Design the first reduction gear of a small servo. It turns on a fixed 1 mm steel pin at up to 3,750 rpm, greased, between a thrust face at height 0 and another at 4.05 mm. A brass pinion drives it: module 0.3, 8 teeth, shift +0.25, 5.55 mm away, at heights −0.3 to 1.7. It drives a wheel of module 0.3 with 38 teeth, shift −0.35, 7.05 mm away, 11.79 across, at heights 2.5 to 3.85. Another wheel, 12.2 across, turns 11.02 mm away at heights −1.05 to 2.05. At stall the teeth carry 2.6 N on the driven side and 7.7 N on the driving side. The yearly number is 30,000.

Both tooth counts follow from the centres: 2 × 5.55 / 0.3 − 8 = 29 for the wheel and 2 × 7.05 / 0.3 − 38 = 9 for the pinion. The wheel is 9.15 across and clears the neighbour at its own level by about 0.35.

Its teeth are 1.3 wide, enough for 2.6 N. The pinion sees 7.7 / (1.35 × 0.3) = 19 MPa before the form factor, which glass-filled nylon can bear, so both rows are one moulding. A 3.6 hub fills the pinion's tooth gaps up to 2.05 and stiffens the roots. It ends there because the 38-tooth wheel sweeps over it, 0.45 higher.

The bore has 0.04 of play on the pin, which leaves 0.54 of wall under the pinion's roots. At 3.85 tall the gear has 0.2 of end play.

The model, in build123d:

```python
"""First gear."""

from math import acos, cos, degrees, pi, radians, sin, tan
from build123d import *

SKIN = 0.8
LEAD_IN = 0.2
STAGES = [(0.3, 8, 29, 0.14), (0.3, 9, 38, 0.12), (0.4, 8, 29, 0.12), (0.5, 8, 29, 0.1)]
PRESSURE_ANGLE = 20
SHIFTS = [0.25, 0.35, 0.25, 0.25]  # in modules; pinions are shifted outward, wheels inward
TIP_CLEARANCE, ROOT_RISE = 0.2, 0.45  # in modules
PINION_CLEARANCES = [TIP_CLEARANCE, 0.3, 0.3, TIP_CLEARANCE]  # more room for the wheel's tips where the load pushes two gears together through their play
FIRST_FACE = 1.3
SECOND_FACE = 1.35
THIRD_FACE = 3.1
WHEEL_GAP = 0.45


def polar(radius, angle, centre=(0, 0)):
    return centre[0] + radius * cos(radians(angle)), centre[1] + radius * sin(radians(angle))


MOTOR_FACE = 16
HIGH_DECK = MOTOR_FACE + SKIN
FIRST_Z = HIGH_DECK + 1.5
THIRD_WHEEL_Z = HIGH_DECK + WHEEL_GAP
THIRD_TOP = THIRD_WHEEL_Z + THIRD_FACE
SECOND_WHEEL_Z = THIRD_TOP + WHEEL_GAP
GEARS_TOP = SECOND_WHEEL_Z + SECOND_FACE
FIRST_HUB_D = 3.6
FIRST_PIN_D = 1
BORE_PLAY = 0.04
UP = (Align.CENTER, Align.CENTER, Align.MIN)
DOWN = (Align.CENTER, Align.CENTER, Align.MAX)


def teeth(module, count, shift, backlash, clearance):
    """Involute teeth with fully rounded roots; one tooth points along +X."""
    pitch_r = module * count / 2
    tip_r, root_r = pitch_r + (1 + shift) * module, pitch_r - (1 - shift + clearance) * module
    base_r = pitch_r * cos(radians(PRESSURE_ANGLE))
    involute = lambda r: degrees(tan(acos(base_r / r)) - acos(base_r / r))
    half_tooth = degrees((pi / 2 + 2 * shift * tan(radians(PRESSURE_ANGLE)) - backlash / 2) / count) + involute(pitch_r)
    foot_r = max(base_r, root_r + ROOT_RISE * module)
    radii = [foot_r + (tip_r - foot_r) * (k / 4) ** 1.5 for k in range(5)]
    flank = [(r, half_tooth - involute(r)) for r in radii]
    step, edges = 360 / count, []
    for middle in (k * step for k in range(count)):
        rising = [polar(r, middle - a) for r, a in flank]
        falling = [polar(r, middle + a) for r, a in reversed(flank)]
        next_foot = polar(foot_r, middle + step - flank[0][1])
        edges += [Spline(rising), ThreePointArc(rising[-1], polar(tip_r, middle), falling[0]),
                  Spline(falling), ThreePointArc(falling[-1], polar(root_r, middle + step / 2), next_foot)]
    with BuildSketch() as plan:
        make_face(edges)
    return plan.sketch


def pinion_teeth(stage):
    module, count, _, backlash = STAGES[stage]
    return teeth(module, count, SHIFTS[stage], backlash, PINION_CLEARANCES[stage])


def wheel_teeth(stage):
    module, _, count, backlash = STAGES[stage]
    return teeth(module, count, -SHIFTS[stage], backlash, TIP_CLEARANCE)


def mouth(diameter, size=LEAD_IN):
    """The lead-in of a hole that opens upward at z = 0."""
    with BuildPart() as cone:
        Cone(diameter / 2 - size, diameter / 2 + size, 2 * size, align=DOWN)
    return cone.part


def bore(pin_d, length):
    """A gear's running bore, with a lead-in at its lower end."""
    with BuildPart() as pin:
        Cylinder((pin_d + BORE_PLAY) / 2, length, align=UP)
        add(mouth(pin_d + BORE_PLAY, LEAD_IN / 2), rotation=(180, 0, 0))
    return pin.part


with BuildPart() as gear:
    extrude(wheel_teeth(0), amount=FIRST_FACE)
    Cylinder(FIRST_HUB_D / 2, SECOND_WHEEL_Z - WHEEL_GAP - FIRST_Z, align=UP)
    extrude(pinion_teeth(1), amount=GEARS_TOP - FIRST_Z)
    add(bore(FIRST_PIN_D, GEARS_TOP - FIRST_Z), mode=Mode.SUBTRACT)

result = gear.part
```
